- Holds the end plate on the swinging upper head of a fluting machine. The user undoes it with bare fingers to take out the upper roller.
- Datum: the plate's outer face, where the screw's head sits.
- Plate: 7 mm thick here, with a 5.5 mm clearance hole.
- Behind it: a grey-iron bar with an M5 thread, 11 mm deep.
- Load: the plate is stepped under the bar, and that step takes the roller's upward push. The screw keeps the plate drawn up against the bar.
- Surroundings: warm, damp and starchy.
- Yearly number: 3,000.

Fingers are the only tool, so the head sets the design. It is a knob 17 mm across and 7 mm high, with two knurled rims and a groove between them. A collar, 10 mm across and 2 mm high, holds the knurl off the plate so that fingertips get round it. About 0.5 Nm by hand gives 0.5 / (0.2 × 0.005) = 500 N, enough to keep a plate seated when its step carries the working load.

Under the head the screw is 16 mm long: 7 mm through the plate and 9 mm into the iron, or 1.8 diameters. It stops 2 mm short of the end of the thread, so it always clamps. The first 3 mm is plain and stays inside the plate's hole.

It is turned from free-cutting steel bar in one chucking, then blackened against the damp.

The part in CadQuery (millimetres):

```python
"""Plate screw."""

import cadquery as cq

PLATE_SCREW_L, PLATE_SCREW_HEAD, HEAD_COLLAR = 16, (17, 7), (10, 2)
GROOVE_W, GROOVE_DEPTH = 2, 1.2


def turned(*corners):
    """A round piece about z, from its half section (radius, z)."""
    return cq.Workplane("XZ").polyline(corners).close().revolve(360, (0, 0, 0), (0, 1, 0))


def knob(shoulder, d, h):
    collar, z = HEAD_COLLAR[0] / 2, shoulder + HEAD_COLLAR[1]
    return [(collar, shoulder), (collar, z), (d / 2 - 0.5, z), (d / 2, z + 0.5), (d / 2, z + h - 0.5), (d / 2 - 0.5, z + h), (0, z + h)]


PLATE_SCREW_SECTION = [(0, -PLATE_SCREW_L), (1.9, -PLATE_SCREW_L), (2.5, 0.6 - PLATE_SCREW_L), (2.5, 0), *knob(0, *PLATE_SCREW_HEAD)]
section = PLATE_SCREW_SECTION

r, low, top = section[-3][0], section[-5][1], section[-1][1]
groove = (
    cq.Workplane("XZ")
    .moveTo(r, (low + top) / 2)
    .rect(2 * GROOVE_DEPTH, GROOVE_W)
    .revolve(360, (0, 0, 0), (0, 1, 0))
)
screw = turned(*section).cut(groove)

result = screw
```
